This plate closes the hub of a six-rotor drone and carries its electronics. Sixty a year. Datum: hub centre, y to the rear, first arm along +x, arms every 60°.

- Arm clamps below: one M4 bolt on each arm's axis at radius 70, two at radius 135, 11.5 either side.
- Each arm lifts with 30 N at radius 480; a landing pushes the two arms on the x axis up with 600 N at radius 307.
- M3 screws from below: dome posts at (±29, ±29), standoffs at (±18, ±59).
- Power module, 30 × 28, at (0, −86): M3 screws from above at x ±19. A receiver, 36 × 24, is taped at (0, 84).
- Six speed controllers, 25 × 55, lie beneath at radius 93.5 between the arms and need air. Their leads rise at radius 58 through grommets made for a 16 mm hole in a 2 mm panel.
- A harness lead passes down at (54, 11).

Everything here is an outline and holes in one plane, so the plate is laser-cut from 6061 sheet. The grommets ask for 2 mm.

The outline is a hexagon, 101 mm from centre to flat, with a lobe 36 mm wide along each arm out to 143 mm. Metal thus reaches past the outer clamp bolts and is left out between them.

Four windows of 18 × 48 mm open above controllers. Over the front and rear ones the power module and the receiver take the room, so there are none there. The windows keep 8.5 mm of sheet to the grommet holes and to the edge.

The module's screws end right above a controller, where no spanner reaches once the hub is closed. Two clinch nuts are pressed into 4.2 mm holes instead. A slot of 15 × 8 mm passes the harness lead. The centre is open, 56 mm across, and a slot of 30 × 8 mm lies along each arm. Black anodising finishes the plate.

The model, in build123d:

```python
"""Upper plate."""

from build123d import *

M3_HOLE = 3.4
M4_HOLE = 4.5
CLINCH_HOLE = 4.2
PLATE = 2
UPPER_APOTHEM = 101
LOBE_R, LOBE_W = 143, 36
INNER_BLOCK_R, OUTER_BLOCK_R = 70, 135
BOLT_Y = 11.5  # the clamp bolts, either side of the tube
WINDOW_R = 58
LEAD_HOLE = 16
UPPER_CENTRE = 56
UPPER_SLOT = (30, 8)
AIR_WINDOW = (18, 48)
HARNESS_AT = (54, 11)
HARNESS_SLOT = (15, 8)
ESC_R = 93.5
POST_XY = 29  # the dome's four posts also hold the distribution board
STANDOFF_AT = (18, 59)
MODULE_Y = -86
MODULE_PITCH = 38
SIDES = (-1, 1)


def corners(x, y):
    return [(i * x, j * y) for i in SIDES for j in SIDES]


def star_outline(apothem):
    with BuildSketch() as star:
        RegularPolygon(apothem, 6, major_radius=False)
        with PolarLocations(LOBE_R / 2, 6):
            Rectangle(LOBE_R, LOBE_W)
        fillet(star.vertices(), 5)
        with PolarLocations(INNER_BLOCK_R, 6):
            Circle(M4_HOLE / 2, mode=Mode.SUBTRACT)
    return star.sketch


with BuildPart() as plate:
    with BuildSketch():
        add(star_outline(UPPER_APOTHEM))
        Circle(UPPER_CENTRE / 2, mode=Mode.SUBTRACT)
        with PolarLocations(OUTER_BLOCK_R, 6), GridLocations(0, 2 * BOLT_Y, 1, 2):
            Circle(M4_HOLE / 2, mode=Mode.SUBTRACT)
        with PolarLocations(WINDOW_R, 6, 30):
            Circle(LEAD_HOLE / 2, mode=Mode.SUBTRACT)
        with PolarLocations((INNER_BLOCK_R + OUTER_BLOCK_R) / 2 - 4, 6):
            SlotOverall(*UPPER_SLOT, mode=Mode.SUBTRACT)
        for angle in (30, 150):  # air for the controllers
            with PolarLocations(ESC_R - 10, 2, angle):
                RectangleRounded(*AIR_WINDOW, 6, mode=Mode.SUBTRACT)
        with Locations(*corners(POST_XY, POST_XY), *corners(*STANDOFF_AT)):
            Circle(M3_HOLE / 2, mode=Mode.SUBTRACT)
        with Locations((0, MODULE_Y)), GridLocations(MODULE_PITCH, 0, 2, 1):
            Circle(CLINCH_HOLE / 2, mode=Mode.SUBTRACT)
        with Locations(HARNESS_AT):
            SlotOverall(*HARNESS_SLOT, mode=Mode.SUBTRACT)
    extrude(amount=PLATE)

result = plate.part
```
